Each sample tube in our centrifuge spins in a metal sleeve, which hangs loose in a swinging carrier and lifts out for steam cleaning at 121 °C. There are 24 to a machine, 72,000 a year.

- Tubes: 16 or 16.9 mm across. The 16 mm tube's bottom sits 4 mm above your inner floor, and its 18 mm cap starts 90 mm further up and must stay clear of the mouth.
- Cushion in the bottom: 17.3 mm across, 8 mm high, lower edge rounded to 7.75 mm.
- Carrier: a 19 mm hole with a 0.2 mm chamfer; the next hole is 28 mm away. The sleeve hangs from the carrier's upper face.

Swung out, that face runs 82 mm from the rotor axis, and the bowl's wall lies at 184 mm. At 366.5 rad/s the sleeve with its contents, about 42 g, pulls 716 N. Its own weight loads the rotor too, so keep it light.

Weight matters most, because the rotor must hold whatever the sleeve weighs at speed. The wall is only 0.46 mm. Twice that would add about 19 g, or 0.019 × 0.128 × 366.5² = 330 N per seat.

The thin wall is enough: 716 N over π × 17.96 × 0.46 = 26 mm² is 28 MPa. The collar's root is the weak spot. There 12.7 N per millimetre of rim acts on a 0.72 mm lever, about 260 MPa as a plain strip, which cold-worked 304 can carry.

Deep drawing from sheet suits 72,000 a year and leaves no seam. A cup five times as deep as it is wide needs several draws with anneals between them, to be proved on first pieces. No anneal follows the last draw, so that the collar's root stays hard. The round bottom suits both the process and the cushion.

The 17.5 mm bore gives the wider tube 0.6 mm of play. The mouth ends 2 mm below the 16 mm tube's cap. The sleeve reaches 92 mm below the carrier's face, so once swung out its end clears the bowl by 10 mm. The 22 mm collar overlaps the chamfered hole by 1.3 mm all round.

The part in FreeCAD (millimetres):

```python
"""Sleeve."""

import FreeCAD as App
import Part
from FreeCAD import Vector
import math

SLEEVE_BORE, SLEEVE_T, SLEEVE_L, COLLAR_D, COLLAR_R = 17.5, 0.46, 92, 22, 0.4  # the bore takes the 16.9 mm tube


def outline(corners):
    """A face in the XZ plane from corners (x, z) or, where square, (x, z, radius)."""
    points = [Vector(c[0], 0, c[1]) for c in corners]
    edges = []
    start = points[0]
    for i in range(1, len(corners)):
        p = points[i]
        if len(corners[i]) > 2:
            radius = corners[i][2]
            back = (points[i - 1] - p).normalize() * radius
            ahead = (points[i + 1] - p).normalize() * radius
            middle = p + (back + ahead) * (1 - math.sqrt(0.5))
            edges.append(Part.makeLine(start, p + back))
            edges.append(Part.Arc(p + back, middle, p + ahead).toShape())
            start = p + ahead
        else:
            edges.append(Part.makeLine(start, p))
            start = p
    edges.append(Part.makeLine(start, points[0]))
    return Part.Face(Part.Wire(edges))


def sleeve_skin(out, rim):
    r, floor, top = SLEEVE_BORE / 2 + out, SLEEVE_T - SLEEVE_L - out, SLEEVE_T - out
    return [(0, floor), (r, floor, r - 1), (r, top, COLLAR_R + top), (rim, top)]


corners = sleeve_skin(0, COLLAR_D / 2) + sleeve_skin(SLEEVE_T, COLLAR_D / 2)[::-1]

result = outline(corners).revolve(Vector(0, 0, 0), Vector(0, 0, 1), 360)
Part.show(result)
```
